The foot of a robot arm is open underneath, so that the first joint's electronics can be reached when the arm is off its stand. This opening must be closed.

Measured upward from the foot's sole:

- a recess of 146.6 mm diameter ends in a flat seat at 3.5 mm;
- inside it, a step of 127.3 mm diameter goes 1.2 mm deeper and holds an O-ring of 124 x 1.5 mm;
- the hatch itself is 122 mm across;
- four M3 threads lie in the seat on a 135 mm circle, evenly spaced.

The sole stands flat on a steel plate, and nothing may touch that plate except the foot. The closure keeps out dust and splashes to IP54 and bears no weight. Yearly need: 300.

Everything here is flat, so a disc laser-cut from 3 mm sheet of 5052-H32 does the job. The rolled surface is smooth enough to press on the O-ring, and no machined groove is needed because the foot already has the step.

The disc is 146 mm across, 0.3 mm clear of the recess all round. At 3 mm thick it lies 0.5 mm above the sole, so it cannot lift the foot off its stand.

The four M3 screws are countersunk for the same reason: an ordinary cap head is 3 mm high and would stand 2.5 mm out. A countersunk head is about 1.9 mm deep, which leaves 1.1 mm of sheet beneath it. Tightened down to the seat, the lid squeezes the ring from 1.5 to 1.2 mm, whatever the torque on the screws.

The part in build123d (millimetres):

```python
"""Foot lid, drawn upside down: z = 0 is the face that lies on the seat, 3.5 above the sole, and +Z points down to the stand."""

import math
from types import SimpleNamespace as Sizes
from build123d import *

PITCH = {3: 0.5, 4: 0.7, 5: 0.8, 6: 1, 8: 1.25, 10: 1.5}
CLEAR = {3: 3.4, 4: 4.5, 5: 5.5, 6: 6.6, 8: 9, 10: 11}
HEAD_D = {3: 5.5, 4: 7, 5: 8.5, 6: 10, 8: 13, 10: 16}  # ISO 4762
FOOT = Sizes(side=160, corner=14, plate=22, height=110, bolts=132, scoop=(36, 37.6), scoop_at=82, room=140, hatch=122, lid_ring=124, lid=146, lid_t=3, pad=77, sockets=(45, 75), joint=(6, 30, 10, 140))
DOWN = (Align.CENTER, Align.CENTER, Align.MAX)


def polar(r, angle, z=0):
    return (r * math.cos(math.radians(angle)), r * math.sin(math.radians(angle)), z)


def outline(points):
    """A closed half section from (diameter, z) corners, as (diameter, z, point on the arc that leads there).
    A third figure is a chamfer at that corner or, if negative, a radius; ("arc", d, z) is a point on an arc to the next corner."""
    path, via = [], None
    for k, p in enumerate(points):
        if p[0] == "arc":
            via = p[1:]
            continue
        if len(p) == 2:
            path.append((*p, via))
        else:
            here = Vector(p[0] / 2, p[1])
            a, b = ((Vector(q[0] / 2, q[1]) - here).normalized() for q in (points[k - 1], points[(k + 1) % len(points)]))
            half = math.radians(a.get_angle(b)) / 2
            leg = p[2] if p[2] > 0 else -p[2] / math.tan(half)
            start, end, mid = here + a * leg, here + b * leg, here - (a + b).normalized() * p[2] * (1 / math.sin(half) - 1)
            path += [(2 * start.X, start.Y, None), (2 * end.X, end.Y, (2 * mid.X, mid.Y) if p[2] < 0 else None)]
        via = None
    return path


def half_section(points):
    path = outline(points)
    with BuildSketch(Plane.XZ) as section:
        with BuildLine():
            for (d0, z0, _), (d1, z1, via) in zip(path, path[1:] + path[:1]):
                if via:
                    ThreePointArc((d0 / 2, z0), (via[0] / 2, via[1]), (d1 / 2, z1))
                else:
                    Line((d0 / 2, z0), (d1 / 2, z1))
        make_face()
    return section.sketch


def ring_section(bore, d, z0, z1):
    return [(bore, z0), (d, z0), (d, z1), (bore, z1)]


def on_circle(count, circle, z, start=0, turn=Location()):
    return [Pos(*polar(circle / 2, start + 360 * k / count, z)) * turn for k in range(count)]


def holes(name, kind, d, depth, places, blind=False, sunk=0, pitch=None, paired=False):
    """A pattern of holes along -Z of each place. kind: plain, ream, tap, counterbore or countersink; for the last three d is the thread."""
    pitch = pitch or PITCH.get(d)
    hole = Sizes(name=name, kind=kind, d=d, depth=depth, places=places, blind=blind, sunk=sunk, pitch=pitch, paired=paired, drill=d, deep=depth)
    if kind == "tap":
        hole.drill, hole.deep = round(d - pitch + 0.001, 1), depth + 2 * pitch
    elif kind in ("counterbore", "countersink"):
        hole.drill, hole.head = CLEAR[d], HEAD_D[d] + 0.5 if kind == "counterbore" else 2.24 * d + 2 * sunk
    return hole


def drill(patterns):
    """Cuts hole patterns from the part that is being built."""
    for h in patterns:
        with Locations(*h.places):
            if h.kind == "counterbore":
                CounterBoreHole(h.drill / 2, h.head / 2, h.sunk, h.depth)
            elif h.kind == "countersink":
                CounterSinkHole(h.drill / 2, h.head / 2, h.depth, 90)
            else:
                Cylinder(h.d / 2, h.depth, align=DOWN, mode=Mode.SUBTRACT)
            if h.kind == "tap" and h.blind:
                Cylinder(h.drill / 2, h.deep, align=DOWN, mode=Mode.SUBTRACT)


LID_SCREWS = (4, 135)


def foot_lid_holes():
    return [holes("screws", "countersink", 3, FOOT.lid_t, on_circle(*LID_SCREWS, FOOT.lid_t, 45))]


points = ring_section(0, FOOT.lid, 0, FOOT.lid_t)
patterns = foot_lid_holes()

with BuildPart() as piece:
    revolve(half_section(points), Axis.Z)
    drill(patterns)

result = piece.part
```
